- Closes one side of a book scanner's welded tube frame and keeps it from racking under a 100 N push. 120 a year, left and right.
- Positions are mm forward of the rear face / mm above the table.
- Frame: 20 mm square uprights centred at 13 and 160, top rail centred at height 1150.
- Front covers end along 883/30, 970/210, 915/297 below, and 842/893, 920/956, 920/1148, 810/1210 above. Between them the operator reaches in.
- M4 cover screws: 864/985, 882/1065, 842/1142; 440/280, 320/280, 200/280; 780/944, 480/944, 210/944.
- An outer panel stands 19 mm off. Its window has corners 705/304, 200/304, 200/729, 408/729. Seven M4 screws hold it at 10/1111, 10/773, 10/435, 10/93, 45/73, 434/73, 835/954. Five longer ones pass through it and this part into the top cover at 764/1173, 411/1173, 57/1173 and the lower front cover at 818/73, 838/257.
- On the right only, a screen mount on 8.7 mm posts at 454/234, 412/234, 433/134, and a 28 mm lead hole at 375/182.
- The lower front corner must let air in.

The frame needs a shear panel more than a cover, so this is one flat sheet welded to the tubes. I use 1 mm DC01 steel because it welds to steel tube, and in its own plane even a thin sheet is far stiffer than the open frame. Laser cutting makes the whole outline and every hole in one pass, with no bends.

The front edge follows both covers and falls back between them in a notch of 40 mm radius, which leaves the operator's opening free. The window matches the outer panel's. Three more openings near the top, hidden behind that panel, save about 0.5 kg a side. Nine slots of 34 × 3.5 mm let air into the base.

Twelve holes of 7.1 mm take pressed-in standoffs and spacers for the outer panel. The screen's holes are 10 mm, to clear its posts. I cut them on both sides, so that one blank serves left and right.

The part in FreeCAD (millimetres):

```python
"""Side skin. y runs to the rear, with the rear face at y = 480, so a place lies 480 - y forward of it; z is the height above the table."""

import FreeCAD as App
import Part
from FreeCAD import Vector
from math import atan2, cos, dist, sin, tan

CLEAR = {2.5: 2.9, 3: 3.4, 4: 4.5, 5: 5.5, 6: 6.6, 10: 11}
STANDOFF = {3: 4.2, 4: 7.1, 6: 8.7}
HEIGHT = 1210
BACK = 480
SOLE = 30
DECK = 297
SKIN_T = 1
ALU_T = 1.5
NOSE = [(-425, SOLE), (-503, 190), (-435, DECK)]  # (y, z): sole, tip, deck edge
NOSE_SIDE = [(-403, SOLE), (-490.4, 209.8)]  # where its facet meets the skin
NOSE_R = 10
HOOD = [(-330, 915), (-362, 893), (-460, 972), (-460, 1137), (-330, HEIGHT), (BACK, HEIGHT), (BACK, 1164)]
HOOD_SIDE = [(-440, 955.9), (-440, 1148.2)]
HOOD_R = 40
NOTCH = (-68, 698, 40)  # y, z, radius
PANEL = [(BACK, 62, 0), (-383, 62, 20), (-443, 165, 22), NOTCH, (-420, 992, 25), (-420, 1126, 25), (-316, 1185, 25), (BACK, 1185, 45)]
PANEL_SCREWS = [(470, 1111), (470, 773), (470, 435), (470, 93), (435, 73), (46, 73), (-355, 954)]
LONG_SCREWS = {"top": [(-284, 1173), (69, 1173), (423, 1173)], "nose": [(-338, 73), (-358, 257)]}  # through panel and skin: top and nose come off by themselves
WINDOW = [(-225, 304, 20), (280, 304, 20), (280, 729, 20), (72, 729, 20)]
SKIN_SCREWS = {  # (y, z) under the side panels
    "hood": [(-384, 985), (-402, 1065), (-362, 1142)],
    "deck": [(40, 280), (160, 280), (280, 280)],
    "lamp tray": [(-300, 944), (0, 944), (270, 944)],
}
SKIN_WINDOWS, SKIN_WINDOW_Z = [(-300, -95), (-15, 125), (155, 290)], (975, 1110)  # for lightness, behind the side panels
SIDE_VENT = ((-444, 220), 34, 3.5, 8.7, 9)
VIDEO_PORT_D = 28
WALL_SCREWS = [(26, 234), (68, 234), (47, 134)]
MONITOR_PORT = (105, 182)


def outline(corners):
    """A polygon; a third number at a corner is its radius."""
    points = [Vector(0, c[0], c[1]) for c in corners]
    edges, ends = [], []
    for i, c in enumerate(corners):
        p = points[i]
        if len(c) > 2 and c[2]:
            r = c[2]
            u = (points[i - 1] - p).normalize()
            v = (points[(i + 1) % len(points)] - p).normalize()
            half = u.getAngle(v) / 2
            start, end = p + u * (r / tan(half)), p + v * (r / tan(half))
            middle = p + (u + v).normalize() * (r / sin(half) - r)
            edges.append(Part.Arc(start, middle, end).toShape())
            ends.append((start, end))
        else:
            ends.append((p, p))
    for i in range(len(ends)):
        edges.append(Part.LineSegment(ends[i - 1][1], ends[i][0]).toShape())
    return Part.Face(Part.Wire(Part.sortEdges(edges)[0]))


def span(u0, u1, v0, v1, r=0):
    return outline([(u0, v0, r), (u1, v0, r), (u1, v1, r), (u0, v1, r)])


def slot(y, z, length, width):
    r = width / 2
    y0, y1 = y - length / 2 + r, y + length / 2 - r
    a, b, c, d = Vector(0, y0, z - r), Vector(0, y1, z - r), Vector(0, y1, z + r), Vector(0, y0, z + r)
    return Part.Face(Part.Wire([
        Part.LineSegment(a, b).toShape(),
        Part.Arc(b, Vector(0, y1 + r, z), c).toShape(),
        Part.LineSegment(c, d).toShape(),
        Part.Arc(d, Vector(0, y0 - r, z), a).toShape(),
    ]))


def toward(a, b, length):
    return tuple(p + (q - p) * length / dist(a, b) for p, q in zip(a, b))


lean = atan2(NOSE[2][1] - NOSE[1][1], NOSE[2][0] - NOSE[1][0])
waist = toward(PANEL[2][:2], NOTCH[:2], (DECK - PANEL[2][1]) * dist(PANEL[2][:2], NOTCH[:2]) / (NOTCH[1] - PANEL[2][1]))
through = Vector(SKIN_T, 0, 0)
skin = outline([(BACK, SOLE), (*HOOD[5], HOOD_R + ALU_T), HOOD[4], *HOOD_SIDE[::-1], HOOD[1], (HOOD[0][0] + 0.5, HOOD[0][1] + 0.5), NOTCH, waist, (*NOSE[2], NOSE_R), *NOSE_SIDE[::-1]]).extrude(through)

openings = [outline(WINDOW), *(span(*ends, *SKIN_WINDOW_Z, 15) for ends in SKIN_WINDOWS)]
(y, z), length, width, pitch, count = SIDE_VENT
openings += [slot(y + k * pitch * cos(lean), z + k * pitch * sin(lean), length, width) for k in range(count)]
cuts = [face.extrude(through) for face in openings]
for d, points in ((STANDOFF[4], sum(LONG_SCREWS.values(), PANEL_SCREWS)), (CLEAR[4], sum(SKIN_SCREWS.values(), [])), (STANDOFF[6] + 1.3, WALL_SCREWS), (VIDEO_PORT_D, [MONITOR_PORT])):
    for y, z in points:
        cuts.append(Part.makeCylinder(d / 2, SKIN_T, Vector(0, y, z), Vector(1, 0, 0)))

result = skin.cut(cuts)
Part.show(result)
```
